Design the gearbox body that also closes the left end of a robot vacuum's brush housing. Datum: roller axis at the housing's end face; x rearward, y up, z outward.

- Output gear at the origin, tip radius 14.2, in a sealed 12 x 18 x 4 bearing.
- Idler on a 2 x 16 pin at (-8.1, 18.3), radius 16.6, its lower face at z 3.9.
- Motor 27.7 diameter, with a bearing boss 6 across and 1.4 high, inboard, axis (-16.6, 37.3); two M2.5 screws 16 apart on a line 24 degrees up from x.
- Fixing points on the housing: (26, 2.5) and (-25.5, 2.5).
- The housing's end is an arch round the axis, radius 21 inside and 23 outside, with straight skirts down to the guard.
- Gears reach z 15.1; a flat cover follows. A wheel bay begins at z 19.3.
- A guard lies 16.3 below the axis; from x -7 forward it rises at 26 degrees.

The roller takes 0.06 N·m, 0.25 when it jams. Hair and dust press in at the bearing. One per robot, 200,000 a year.

Gear centres, bearing, motor and end wall all refer to each other, so one PC-ABS moulding holds them.

A 1.8 mm plate closes the housing. Its lower edge follows the guard 0.1 mm above it, ramp included, so there is no slot for dirt. On the plate stands the gear box, 13.4 mm high, with its rim at z 15.2. Its walls are drawn taut round the three gears, and their draft thins them from 1.5 mm at the plate to 1.1 mm at the rim.

The bearing is pressed into a 17.94 mm seat against a 0.8 mm lip. The lip stops the bearing toward the roller. A push from the roller goes the other way, and the cover takes it through the output gear, which stands 0.1 mm off it. The sealed bearing keeps hair out of the gears.

The idler's pin is pressed 3.1 mm deep into a boss. In a jam the output tooth force is 0.25 / 0.0136 = 18 N, and the cover carries the pin's other end.

Three screw posts and two 2 mm pegs take the cover. The pegs end at z 18.4, clear of the wheel bay. A fully round post under the peg at (-26.2, 16.5) would leave the idler's teeth 0.08 mm, less than the gear's play and moulding tolerance. So the post's inner side is cut back to 17.1 mm from the idler's axis, which leaves 0.5 mm. The peg's near side is 17.15 mm from that axis, so it still stands wholly on the post. Two 2.4 mm holes fix the case to the housing.

CAD program (CadQuery, mm):

```python
"""Brush case. Closes the left end of the brush housing, here called the frame.

The part is drawn on the brief's datum. The ROLLER, FRAME and GUARD values, and the guard's two functions,
are in the robot's y (forward) and z (up from the floor), where the roller's axis lies at y 5, z 20.
"""

import math
import cadquery as cq

DRAFT = 0.6
BIG, SMALL = 2.9, 2.2  # thread-forming screws
PILOT = {BIG: 2.3, SMALL: 1.75}
CLEAR = {BIG: 3.2, SMALL: 2.4}
PEG_D = 2
LEAD_IN = 0.4
PIN_PRESS = 1.98
ROLLER_Y = 5
ROLLER_R = 20
FRAME_Z = 3.8
GUARD = (105.5, -34, 31)
GUARD_NOSE_Z = 10
GUARD_RAMP = 26
BAR_T = 3
BRUSH_STAGES, BRUSH_LEAN, BRUSH_CASE_DEEP = [(0.8, 12, 40), (0.8, 16, 34)], 24, 15.2  # 7.1 to 1
SOCKET_BEARING, SOCKET_LIP, BRUSH_GEAR_Z, BRUSH_CASE_PEGS = (12, 18, 4), 0.8, 4.2, [(-26.2, 16.5), (7, 29.4)]
FRAME_LUGS = [(-21, 22.5), (30.5, 22.5)]
BRUSH_MOTOR = (27.7, 38, 2.3, 14.8, 2.5, 16)
PLATE_T = 1.8


def sin(a):
    return math.sin(math.radians(a))


def cos(a):
    return math.cos(math.radians(a))


def tan(a):
    return math.tan(math.radians(a))


def polar(r, a, x=0, y=0):
    return x + r * cos(a), y + r * sin(a)


def centres(stage):
    return stage[0] * (stage[1] + stage[2]) / 2


BRUSH_IDLER = polar(centres(BRUSH_STAGES[1]), 90 + BRUSH_LEAN)
BRUSH_PINION = polar(sum(map(centres, BRUSH_STAGES)), 90 + BRUSH_LEAN)
BRUSH_CASE_SCREWS = [polar(51, 90 + BRUSH_LEAN), polar(17.4, 158 + BRUSH_LEAN), polar(17.4, 22 + BRUSH_LEAN)]


def hull(*circles):
    """The outline drawn taut round circles (x, y, r), given counter-clockwise."""
    ways = [math.degrees(math.atan2(b[1] - a[1], b[0] - a[0]) - math.acos((a[2] - b[2]) / math.dist(a[:2], b[:2])))
            for a, b in zip(circles, (*circles[1:], circles[0]))]
    outline = cq.Workplane("XY")
    for i, ((x, y, r), into, out) in enumerate(zip(circles, (ways[-1], *ways), ways)):
        start = polar(r, into, x, y)
        outline = outline.lineTo(*start) if i else outline.moveTo(*start)
        outline = outline.threePointArc(polar(r, into + (out - into) % 360 / 2, x, y), polar(r, out, x, y))
    return outline.close()


def discs(points, d, z0, height, draft=0):
    """Round prisms from z0, narrowing away from it by the draft."""
    return cq.Workplane("XY", origin=(0, 0, z0)).pushPoints(points).circle(d / 2).extrude(height, taper=draft)


def turned(profile, x=0, y=0):
    """A profile in (radius, z), revolved about an axis along z."""
    return cq.Workplane("XZ", origin=(x, y, 0)).polyline(profile).close().revolve(360, (0, 0, 0), (0, 1, 0))


def guard_ramp(y):
    """The height of the guard's underside where it rises toward the front."""
    return GUARD_NOSE_Z - (GUARD[2] - y) * tan(GUARD_RAMP)


def guard_knee(z):
    """Where that ramp has the height z."""
    return GUARD[2] - (GUARD_NOSE_Z - z) / tan(GUARD_RAMP)


def brush_case_outline(grow=0):
    idler = (*BRUSH_IDLER, 19.2 + grow)
    return hull((0, 0, 16.2 + grow), idler, (*BRUSH_PINION, 14 + grow), idler)


def brush_lugs():
    return [(ROLLER_Y - y, z - ROLLER_R) for y, z in FRAME_LUGS]


_, outer, width = SOCKET_BEARING
low, front, seat = FRAME_Z - ROLLER_R, ROLLER_Y + 23, SOCKET_LIP + width
inside = BRUSH_CASE_DEEP - PLATE_T

plate = (
    cq.Workplane("XY")
    .moveTo(-23, guard_ramp(front) + BAR_T + 0.1 - ROLLER_R)
    .lineTo(ROLLER_Y - guard_knee(FRAME_Z - BAR_T - 0.1), low)
    .lineTo(23, low)
    .lineTo(23, 0)
    .threePointArc((0, 23), (-23, 0))
    .close()
    .extrude(PLATE_T)
)
rim = (
    brush_case_outline()
    .extrude(PLATE_T)
    .union(discs(BRUSH_CASE_SCREWS[1:], 5.4, 0, PLATE_T))
    .union(discs(BRUSH_CASE_PEGS, 4.4, 0, PLATE_T))
)
case = rim.faces("<Z").wires().toPending().extrude(BRUSH_CASE_DEEP, combine=False, taper=1)
body = plate.union(discs(brush_lugs(), 7, 0, PLATE_T)).union(rim).union(case)

# The hollow, with posts left standing for the screws and pegs
hollow = (
    brush_case_outline(-1.4)
    .extrude(-inside, taper=DRAFT)
    .translate((0, 0, BRUSH_CASE_DEEP))
    .cut(discs(BRUSH_CASE_SCREWS, 5, PLATE_T, inside, DRAFT))
    .cut(discs(BRUSH_CASE_PEGS, 3.2, PLATE_T, inside, DRAFT))
)
body = body.cut(hollow)
body = body.cut(discs([BRUSH_IDLER], 34.2, BRUSH_CASE_DEEP, -inside, DRAFT))  # cuts the first peg's post back, 0.5 clear of the idler's teeth
body = body.cut(discs(BRUSH_CASE_SCREWS, PILOT[SMALL], BRUSH_CASE_DEEP, -6.5, DRAFT))
body = body.union(discs(BRUSH_CASE_PEGS, PEG_D, BRUSH_CASE_DEEP, 3.2).faces(">Z").chamfer(LEAD_IN))

# The sealed bearing is pressed down on a lip, and the idler's pin into a boss
body = body.union(discs([(0, 0)], outer + 2.8, PLATE_T, seat - PLATE_T, 1))
body = body.cut(turned([(0, seat), (outer / 2 + 0.3, seat), (outer / 2 - 0.03, seat - 1.4), (outer / 2 - 0.03, SOCKET_LIP), (outer / 2 - 1, SOCKET_LIP), (outer / 2 - 1.2, 0), (0, 0)]))
mouth = BRUSH_GEAR_Z - 0.4
body = body.union(discs([BRUSH_IDLER], 5.4, PLATE_T, mouth - PLATE_T))
body = body.cut(turned([(0, mouth), (PIN_PRESS / 2 + LEAD_IN, mouth), (PIN_PRESS / 2, mouth - LEAD_IN), (PIN_PRESS / 2, 0.7), (0, 0.7)], *BRUSH_IDLER))
body = body.cut(discs(brush_lugs(), CLEAR[SMALL], 0, PLATE_T))

# The holes for the motor's bearing boss and its two screws
body = body.cut(discs([BRUSH_PINION], 6.2, 0, PLATE_T))
body = body.cut(discs([polar(s * BRUSH_MOTOR[5] / 2, BRUSH_LEAN, *BRUSH_PINION) for s in (1, -1)], BRUSH_MOTOR[4] + 0.2, 0, PLATE_T))

result = body
```
